This deck passes the weight of a food pan to two load cells, and it must hardly sag, because overload stops stand only 0.5 mm away from the cells' moving ends. Measured from the deck's centre, it rests on two spacers 269 mm to the front and rear, each with M6 screws at 10 and 40 mm to the right. The pan's tray lies on top, and its runners are bolted through with M5 at 75 mm to either side, at 217 mm to the front and at 6 and 229 mm to the rear. The total load is about 510 N. Under the deck, the cells' bars reach 87 mm to each side and the drawer's floor lies 56 mm below its seat on the spacers; the drawer's walls stand 122 mm out, with bolt heads 4.5 mm proud inside. It is hosed down daily. 400 a year.

Stiffness decides the shape. A flat 3 mm sheet with this opening would sag about 22 mm over the 538 mm between spacers. With both long edges folded down and in again, the second moment of area rises from about 240 to 156,000 mm⁴, and the sag over that span falls to roughly 0.03 mm.

The material is 304 for washing, laser cut and folded. The deck is 228 mm wide, 8 mm clear of the drawer's walls and 3.5 mm clear of the bolt heads on each side, and 586 mm long. It is 42 mm high in all, which keeps its edges 17 mm above the drawer's floor. The lips turn in by 17 mm and stay 10 mm clear of the cells' bars.

A window of 120 x 440 mm takes about 1.25 kg of dead weight off the cells. It ends before the spacers, so the metal is whole where the load passes down. Holes are 6.6 mm for the spacers and 5.5 mm for the runners.

The model, in build123d:

```python
"""Weigh plate, the deck: x to the right, y to the rear, z up. Its centre lies at x = 0, y = 327, and its seat on the spacers at z = 561."""

from functools import cache
from build123d import *

CROSS_TOP = 502
SHEET = 3
WEIGH_WINDOW = (120, 440)
CELL = (112, 36, 28)
CELL_Y = (58, 596)
CELL_BAR, SPACER, SPACER_X, SPACER_SCREWS = (174, 40, 8), (50, 30, 20), 25, ((-15, 0), (15, 0))
CELL_LOW = CROSS_TOP + SHEET
WEIGH_LOW, WEIGH_HALF, WEIGH_DROP, WEIGH_LIP, WEIGH_Y = CELL_LOW + CELL[2] + CELL_BAR[2] + SPACER[2], 114, 39, 17, (34, 620)
CRADLE_LOW = WEIGH_LOW + SHEET
RUNNER_X = 75
RUNNER_SCREWS = (110, 333, 556)
DOWN = (Align.CENTER, Align.CENTER, Align.MAX)
CUT = Mode.SUBTRACT
CLEAR = {2.5: 2.9, 3: 3.4, 4: 4.5, 5: 5.5, 6: 6.6, 8: 9}


def holes(points, d, depth, plane=Plane.XY):
    """Holes that go down from a plane."""
    with Locations(plane), Locations(*points):
        Cylinder(d / 2, depth, align=DOWN, mode=CUT)


def strip(points, t, plane, r=None):
    """Section of folded sheet along the middle line through points, with inner bend radius r."""
    r, path = r or t, [Vector(p) for p in points]
    ways = [(b - a).normalized() for a, b in zip(path, path[1:])]
    left = [Vector(-w.Y, w.X) for w in ways]
    mitres = [left[0], *((a + b) / (1 + a.dot(b)) for a, b in zip(left, left[1:])), left[-1]]
    sides = {s: [p + m * (s * t / 2) for p, m in zip(path, mitres)] for s in (1, -1)}
    with BuildSketch(plane) as sketch:
        Polygon(*sides[-1], *sides[1][::-1], align=None)
        for k in range(1, len(path) - 1):
            inside = 1 if ways[k - 1].cross(ways[k]).Z > 0 else -1
            for s in (1, -1):
                fillet(sketch.vertices().sort_by_distance(sides[s][k])[0], r if s == inside else r + t)
    return sketch.sketch


def slab(size, t, r=0, at=(0, 0), plane=Plane.XY, mode=Mode.ADD):
    """A rectangle with round corners, extruded t from a plane."""
    with BuildSketch(plane) as sketch, Locations(at):
        RectangleRounded(*size, r) if r else Rectangle(*size)
    extrude(sketch.sketch, t, mode=mode)


def mirrored(half):
    return [*half, *((-x, y) for x, y in half[::-1])]


def along(y):
    return Plane.XZ.offset(-y)


def spacer_screws(rows=CELL_Y):
    return [(SPACER_X + x, y) for y in rows for x, _ in SPACER_SCREWS]


RUNNER_BOLTS = [(k * RUNNER_X, y) for k in (-1, 1) for y in RUNNER_SCREWS]


def deck_holes(top):
    """The window and the holes that the deck shares with the pan's tray, here called cradle."""
    face = Plane.XY.offset(top)
    slab(WEIGH_WINDOW, -SHEET, 20, (0, sum(CELL_Y) / 2), face, CUT)
    holes(spacer_screws(), CLEAR[6], SHEET, face)
    holes(RUNNER_BOLTS, CLEAR[5], SHEET, face)


@cache
def make_weigh_plate():
    x, low = WEIGH_HALF - SHEET / 2, WEIGH_LOW - WEIGH_DROP + SHEET / 2
    with BuildPart() as plate:
        extrude(strip(mirrored([(WEIGH_HALF - WEIGH_LIP, low), (x, low), (x, WEIGH_LOW + SHEET / 2)]), SHEET, along(WEIGH_Y[1])), WEIGH_Y[1] - WEIGH_Y[0])
        deck_holes(CRADLE_LOW)
    return plate.part


result = make_weigh_plate()
```
